This part closes the motor side of a toy gear unit. Datum: the output axis, with z from the unit's outer face.
- The gear case meets it at z 20.5: 62 x 32 mm, corners 2.5 mm, centred at x 10.5. A plate of 58.8 x 28.8 mm lies across the seam, up to z 21.3.
- Motor axis at x 30.1, y 2.6. The 20 mm can ends at z 46.3, followed by a 10 mm tail, 2 mm long.
- Thread-forming 2.2 mm screws come from the case at (35, -9.6) and (-14, 9.6), and end at z 27.6.
- A plug with a 7.6 mm grip enters through the y -16 side at x -9, z 39.5.
- An identical unit, turned over about x, meets it at z 50. Pupils join them by kit studs (5.85 mm root) and sockets at x 12.5, y ±6.25. This joint may pass 0.17 N m of twist.
- Indoor use, 40,000 a year.

Because the neighbour is the same unit turned over, one cover must fit itself. I put a stud at y 6.25 and a socket at y -6.25: turned over, each meets its opposite. The twist gives 0.17 / 0.0125 = 14 N across each, little for a stud with a 5.85 mm root.

The cover is a tub in ABS with 1.5 mm walls, injection moulded. ABS lets the socket's split tube spring. A lead-in round the rim guides it over the plate.

Inside, a ring with a 10.1 mm bore centres the motor's tail and ends 0.1 mm behind the can, so the motor can't shift back. Two 4.4 mm bosses reach down to the plate and clamp it; their pilot holes are 1.7 mm wide and 7.5 mm deep, past the screws' tips. Webs tie the bosses to the wall, and two ledges hold the plate near the output.

The plug's hole is 8.4 mm, for a loose fit round its grip. It takes a side core, and so does each side of the stud's neck.

The model, in build123d:

```python
"""Motor cover."""

import functools
import math
from build123d import *

PITCH = 12.5
HALF = PITCH / 2
WALL = 1.1
FLOOR = 1.1
DRAFT, BOSS_DRAFT = 0.5, 0.75
SLOPE = math.tan(math.radians(DRAFT))
TUBE = 8.2
MOUTH = 5.7
THROAT = 5.1
LAND = 1.0
THROAT_ANGLE = 20
SLIT = 1.0
SLOT_LENGTH, SLOT_WIDTH = 9.6, 2.2
NOTCH_LENGTH, NOTCH_WIDTH, NOTCH_DEPTH = 7.2, 1.8, 0.4
FOOT_LENGTH, NECK, HEAD, HEAD_ANGLE = 2.4, 4.0, 5.5, 30
TIGHT = 0.04  # on the diameter
FOOT = MOUTH + 2 * HALF * SLOPE + TIGHT
THROAT_RUN, HEAD_RUN = (1 / math.tan(math.radians(angle)) for angle in (THROAT_ANGLE, HEAD_ANGLE))
SHOULDER = HALF + (LAND + (HEAD - THROAT - TIGHT) * THROAT_RUN) / 2
HEAD_LENGTH = 0.7
LEAD_IN = 0.4
ROOT = 0.3
LOWER = 4.5
RUNNING = 0.1
CASE_Y = LOWER * PITCH - HALF
CASE_LENGTH, CASE_HEIGHT, CASE_DEPTH, CASE_X, CASE_CORNER = 62.0, 32.0, CASE_Y, 10.5, 2.5
CASE_WALL, SEAM, PLATE = 1.5, 20.5, 1.6
PLATE_TOP = SEAM + PLATE / 2
BACK_STUD, BACK_SOCKET = (PITCH, HALF), (PITCH, -HALF)
CASE_SCREWS = [(35, -9.6), (-14, 9.6)]
LEDGE_X, LEDGE = 6.5, 1.2
MODULE = 0.5
PINION_TEETH = 10
WHEEL_TEETH, MESH_ANGLES = (42, 33, 31, 28), (-23, 55, -55, 50)  # from the output back to the motor, 120 to 1
CAN_LENGTH = 25.0
TAIL = 10.0
PLUG_X = -9.0
PLUG_Z = 39.5
PLUG_HOLE = 8.4
SHORT_SCREW = 6.5
PILOT = 1.7
BOSS = 4.4
STANDING = (Align.CENTER, Align.CENTER, Align.MIN)
OPEN_FACE, SMOOTH_FACE = Plane.XY.offset(HALF), Plane.XY.offset(-HALF)


def polar(length, angle):
    return Vector(length * math.cos(math.radians(angle)), length * math.sin(math.radians(angle)))


GEAR_AXES = [Vector(0, 0)]
for count, angle in zip(WHEEL_TEETH, MESH_ANGLES):
    GEAR_AXES.append(GEAR_AXES[-1] + polar(MODULE * (count + PINION_TEETH) / 2, angle))
MOTOR_AXIS = GEAR_AXES[-1]


def octagon(flats):
    with BuildSketch() as shape:
        RegularPolygon(flats / 2, 8, major_radius=False, rotation=22.5)
    return shape.sketch


def throat_outline(throat):
    """The mouth's outline, narrowed only where the tube springs: across the slit."""
    corner = MOUTH / math.sqrt(2)
    long, wide = MOUTH / 2, throat / 2
    half = [(long, corner - long), (corner - wide, wide), (wide - corner, wide), (-long, corner - long)]
    with BuildSketch() as shape:
        Polygon(*half, *[(-x, -y) for x, y in half], align=None)
    return shape.sketch


def head_outline(end):
    """Half section of the lead-in at the end of a stud or pin."""
    return [(end - LEAD_IN, HEAD / 2), (end, HEAD / 2 - LEAD_IN), (end, 0)]


@functools.cache
def stud_foot():
    """Eight-sided, with the taper of a socket's mouth and a lead-in."""
    with BuildPart() as part:
        with BuildSketch(Plane.YZ.offset(-ROOT)):
            add(octagon(FOOT + 2 * ROOT * SLOPE))
        extrude(amount=ROOT + FOOT_LENGTH, taper=DRAFT)
        chamfer(part.faces().sort_by(Axis.X)[-1].edges(), ROOT)
    return part.part


@functools.cache
def stud(keyed=True):
    """Along x, on a face at x = 0. The eight-sided foot keys it in steps of 45 degrees; a round one swivels."""
    collar = (MOUTH - 2 * ROOT if keyed else MOUTH) / 2
    neck = [(FOOT_LENGTH + collar - NECK / 2, NECK / 2), (SHOULDER - (HEAD - NECK) / 2 * HEAD_RUN, NECK / 2)]
    with BuildPart() as part:
        with BuildSketch():
            Polygon((-ROOT, 0), (-ROOT, collar), (FOOT_LENGTH, collar), *neck, (SHOULDER, HEAD / 2), *head_outline(SHOULDER + HEAD_LENGTH), align=None)
        revolve(axis=Axis.X)
        if keyed:
            add(stud_foot())
    return part.part


@functools.cache
def half_bore(throat=THROAT):
    """One mouth of a socket, from the middle of the throat up to the face."""
    with BuildPart() as part:
        ramp_top = (LAND + (MOUTH - throat) * THROAT_RUN) / 2
        for z, outline in ((0, throat_outline(throat)), (LAND / 2, throat_outline(throat)), (ramp_top, octagon(MOUTH)), (HALF + ROOT, octagon(MOUTH + 2 * (HALF + ROOT) * SLOPE))):
            with BuildSketch(Plane.XY.offset(z)):
                add(outline)
        loft(ruled=True)
    return part.part


@functools.cache
def post(diameter, height):
    """A round boss with draft, standing on z = 0; the diameter is that of its top."""
    with BuildPart() as part:
        Cone(diameter / 2 + height * math.tan(math.radians(BOSS_DRAFT)), diameter / 2, height, align=STANDING)
    return part.part


@functools.cache
def seat(diameter, depth, lead_in=ROOT):
    """A hole with a lead-in, from its mouth at z = 0 upward."""
    with BuildPart() as part:
        Cylinder(diameter / 2, depth, align=STANDING)
        Cone(diameter / 2 + lead_in, diameter / 2, lead_in, align=STANDING)
    return part.part


@functools.cache
def socket_tube():
    with BuildPart() as part:
        with Locations((0, 0, FLOOR - HALF)):
            add(post(TUBE, PITCH - FLOOR))
    return part.part


@functools.cache
def socket_bore():
    """Both mouths, the slit that lets the tube spring, and the cross in the smooth face."""
    with BuildPart() as part:
        add(half_bore())
        add(half_bore(), rotation=(180, 0, 0))
        with BuildSketch(OPEN_FACE):
            Rectangle(SLOT_LENGTH, SLIT + 2 * HALF * SLOPE)
        extrude(amount=-HALF, taper=DRAFT)
        with BuildSketch(SMOOTH_FACE):
            Rectangle(SLOT_LENGTH, SLOT_WIDTH)
        extrude(amount=HALF, taper=math.degrees(math.atan((SLOT_WIDTH - SLIT) / PITCH)))
        with BuildSketch(SMOOTH_FACE):
            Rectangle(NOTCH_WIDTH, NOTCH_LENGTH)
        extrude(amount=NOTCH_DEPTH)
    return part.part


def case_outline(inset=0.0):
    with BuildSketch() as shape:
        with Locations((CASE_X, 0)):
            RectangleRounded(CASE_LENGTH - 2 * inset, CASE_HEIGHT - 2 * inset, CASE_CORNER - inset)
    return shape.sketch


def case_ribs():
    """Webs that tie each screw's boss to the wall beside it, and two ledges that hold the plate near the output gear."""
    with BuildSketch() as shape:
        with Locations(*[(x, math.copysign((abs(y) + CASE_HEIGHT / 2) / 2, y)) for x, y in CASE_SCREWS]):
            Rectangle(WALL, CASE_HEIGHT / 2 - abs(CASE_SCREWS[0][1]) - CASE_WALL)
        with Locations(*[(LEDGE_X, side * (CASE_HEIGHT / 2 - CASE_WALL - LEDGE / 4)) for side in (1, -1)]):
            Rectangle(WALL, 1.5 * LEDGE)
    return shape.sketch


def case_half(depth):
    """A tub from the seam, with a lead-in for the plate."""
    with BuildPart() as part:
        with BuildSketch(Plane.XY.offset(SEAM)):
            add(case_outline())
        extrude(amount=depth, taper=DRAFT)
        with BuildSketch(Plane.XY.offset(SEAM)):
            add(case_outline(CASE_WALL))
        extrude(amount=depth - math.copysign(CASE_WALL, depth), taper=DRAFT, mode=Mode.SUBTRACT)
        chamfer(part.faces().filter_by(Plane.XY).sort_by_distance((CASE_X, CASE_HEIGHT / 2, SEAM))[0].inner_wires()[0].edges(), ROOT)
    return part.part


def plug_hole():
    with BuildPart() as part:
        with Locations((PLUG_X, -CASE_HEIGHT / 2, PLUG_Z)):
            Cylinder(PLUG_HOLE / 2, 2 * CASE_WALL + 1, rotation=(90, 0, 0))
    return part.part


floor, can_end = CASE_DEPTH - CASE_WALL, PLATE_TOP + CAN_LENGTH + RUNNING
with BuildPart() as part:
    add(case_half(CASE_DEPTH - SEAM))
    with BuildSketch(Plane.XY.offset(PLATE_TOP)):
        add(case_ribs())
    extrude(amount=floor - PLATE_TOP, taper=-DRAFT)
    with Locations(*[(x, y, floor) for x, y in CASE_SCREWS]):
        add(post(BOSS, floor - PLATE_TOP), rotation=(180, 0, 0))
    with Locations(*[(x, y, PLATE_TOP) for x, y in CASE_SCREWS]):
        add(seat(PILOT, SHORT_SCREW + 1), mode=Mode.SUBTRACT)
    with Locations(MOTOR_AXIS + Vector(0, 0, can_end)):
        Cylinder(TAIL / 2 + CASE_WALL, floor - can_end, align=STANDING)
        add(seat(TAIL + RUNNING, floor - can_end, 2 * ROOT), mode=Mode.SUBTRACT)
    add(plug_hole(), mode=Mode.SUBTRACT)
    # a stud and a socket join it to the other unit, which is turned over
    with Locations(Location((*BACK_SOCKET, CASE_DEPTH - HALF), (180, 0, 0))):
        add(socket_tube())
        add(socket_bore(), mode=Mode.SUBTRACT)
    with Locations((*BACK_STUD, CASE_DEPTH)):
        add(stud(), rotation=(0, -90, 0))

result = part.part
```
